Each vertical post of a cart's pallet lift slides in a steel block, with one of these at each end of the block's bore.
- Block: 62 mm high, bore 32 mm, edges broken 0.5 mm.
- Post: ground, hardened steel, 24.7 mm.
- Stroke 45 mm at about 23 mm/s, many times an hour.
- Worst side load on one bearing: 1.7 kN, when the loaded cart brakes with its lift up.
- Above the block there are 5.6 mm free when the lift is down.
- Grease is pumped into the bore between the two; grit is about.
- The post must never jam, even if the blocks stand slightly out of line.
- 800 a year.

Slow sliding, grease and a hard post suit phosphor bronze. Turning from bar handles 800 a year without tooling.

The bush goes 22 mm into the block, under a flange 3 mm thick and 37 mm wide that stops it at the right depth. Less its chamfers, the bore bears over 23 mm: 1,700 / (25 x 23) = 3 MPa, light for greased bronze. Two bushes leave 18 mm of the bore between them as a grease store.

The outside is 32.07 mm, a press fit of 0.07 mm. The bore is turned to 25 mm, and I expect pressing to close it by about as much, which leaves the post some 0.2 mm of play on the diameter. That is loose for a bearing, and deliberately so: it forgives blocks that aren't quite in line. Chamfers of 1 mm lead in both bush and post.

CAD program (CadQuery, mm):

```python
"""Post bush."""

import cadquery as cq

POST_D = 25
BUSH_D, BUSH_L, BUSH_FLANGE_D, BUSH_FLANGE = 32, 22, 37, 3
BUSH_PRESS = 0.07

flange = cq.Workplane("XY").circle(BUSH_FLANGE_D / 2).extrude(BUSH_FLANGE).faces(">Z").edges().chamfer(0.3)
barrel = cq.Workplane("XY").circle((BUSH_D + BUSH_PRESS) / 2).extrude(-BUSH_L).faces("<Z").edges().chamfer(1)

bush = (
    flange.union(barrel)
    .faces(">Z")
    .workplane()
    .hole(POST_D)
    .edges(cq.selectors.RadiusNthSelector(0))
    .chamfer(1)
)

result = bush
```
